A robot's fixed leg is a steel tube inside a two-piece plastic thigh. This part ties the thigh to the tube.

- The tube is upright, 30 mm in diameter with a 2 mm wall. The part sits on its front.
- The thigh's halves meet it from front and back, 3 mm apart, and are drawn together through it by two 2.9 mm screws.
- From the tube's axis, the left leg's screws lie 24 mm toward the robot's middle, and 24 mm outward but 58 mm higher. The right leg's are the mirror image. One part must serve both legs.
- The shell leaves 90 mm of width inside.
- Allow for 100 N on one screw, fore or aft, when somebody leans on the thigh.
- Dry indoor air.
- Two per robot, 1,200 a year.

The two shell halves leave a 3 mm gap, so a flat 3 mm plate fills it. It is laser cut from mild steel, which can be welded to the tube and zinc plated with it.

The screws lie on a diagonal that is mirrored from leg to leg. I cut all four corners of a 48 × 58 mm rectangle, so the same plate fits either leg, with either face out and either end up. A quarter turn would put each hole 5 mm out both ways, so the welding jig must hold the plate by pins in two holes, one above the other. Pins in a diagonal pair would also take it turned by 79°. The holes are 3.4 mm, which leaves the 2.9 mm screws room for weld distortion.

A margin of 7 mm from the holes' centres gives 62 × 72 mm, well inside the shell, with rounded corners. A screw near a corner doesn't load the plate's full height: spread at 45°, its 100 N at 24 mm from the tube's line is carried by 24 + 7 = 31 mm. Bending is 2,400/(31 × 3²/6) = 52 MPa, and mild steel yields at about 235 MPa.

The model, in OpenSCAD:

```openscad
// Thigh lug. Welded on the leg; the thigh's halves are screwed together through it.
//
// Drawn lying flat, with the origin midway between the holes: x runs across the leg, y up it, and the face at z = 0 lies on the tube's front.

$fn = 96;

LEFT = 1;  // the robot's own left is +x
RIGHT = -1;
SIDES = [LEFT, RIGHT];
LEG_X = 68;
CLEAR_3 = 3.4;  // clearance hole, ISO 273 medium
THIGH_SCREWS = [[LEG_X - 24, 478], [LEG_X + 24, 536]];
LUG_T = 3;
LUG_W = 62;
CORNER_R = 4;
eps = 0.01;

across = THIGH_SCREWS[1][0] - THIGH_SCREWS[0][0];
high = THIGH_SCREWS[1][1] - THIGH_SCREWS[0][1];

// The four corners of a hole pattern.
module grid(across, along) {
    for (i = SIDES, j = SIDES)
        translate([i * across / 2, j * along / 2])
            children();
}

difference() {
    linear_extrude(LUG_T)
        offset(r = CORNER_R)
            square([LUG_W - 2 * CORNER_R, high + 14 - 2 * CORNER_R], center = true);

    grid(across, high)
        translate([0, 0, -eps])
            cylinder(d = CLEAR_3, h = LUG_T + 2 * eps);
}
```
